Behind a gantry's rear beam runs a sheet-steel tray that an energy chain lies in. Six brackets carry it, 120 a year in all.

Take the beam's flat outer face as datum. The tray's floor is level, 1.9 mm thick and 196 mm wide, from 17 to 213 mm out. It is held by M6 screws from above, in one line square to the beam, at 32 and 198 mm. At some brackets the chain's end or a connector is screwed down through the tray as well, at 85 and 145 mm. All brackets should be alike.

The chain and its cables weigh little, about 150 N a bracket, but a fitter may lean on the tray's outer edge with 500 N. Nobody can reach under the tray with a spanner once the bridge is up.

A flat bar standing straight out from the beam is enough: 50 mm wide, 15 mm thick and 215 mm long, so it ends just past the tray's edge.

The fitter's 500 N at 213 mm and the chain's 150 N at 115 mm give 124 N m. On a section of 50 × 15² / 6 = 1875 mm³ that is 66 MPa, and the tip sinks about 0.6 mm, so it needs no rib underneath.

All four screw places are tapped M6 right through the bar on its centre line, at 32, 85, 145 and 198 mm from the beam. Every screw then goes in from above with no nut, and any arm can take the chain's end or the connector.

It is sawn from S235 flat bar, drilled and tapped in a jig, welded to the beam by its end and painted with it.

The model, in CadQuery:

```python
"""Tray arm. The origin is the bar's middle: the beam's outer face lies at y = -107.5, and the tray rests on top, at z = 7.5."""

import cadquery as cq

BEAM_W = 180
BEAM_Y = 370
TAB_HOLE_Y = 30
CHAIN_Y = 575
TRAY_ARM = (50, 215, 15)
TRAY_SPOTS = (-83, 83, -TAB_HOLE_Y, TAB_HOLE_Y)
TRAY_ARM_Y = BEAM_Y + BEAM_W / 2 + TRAY_ARM[1] / 2
TRAY_ARM_TAPS = [(0, CHAIN_Y - TRAY_ARM_Y + v) for v in TRAY_SPOTS]

result = (
    cq.Workplane("XY")
    .box(*TRAY_ARM)
    .faces(">Z")
    .workplane(origin=(0, 0, 0))
    .pushPoints(TRAY_ARM_TAPS)
    .hole(6)
)
```
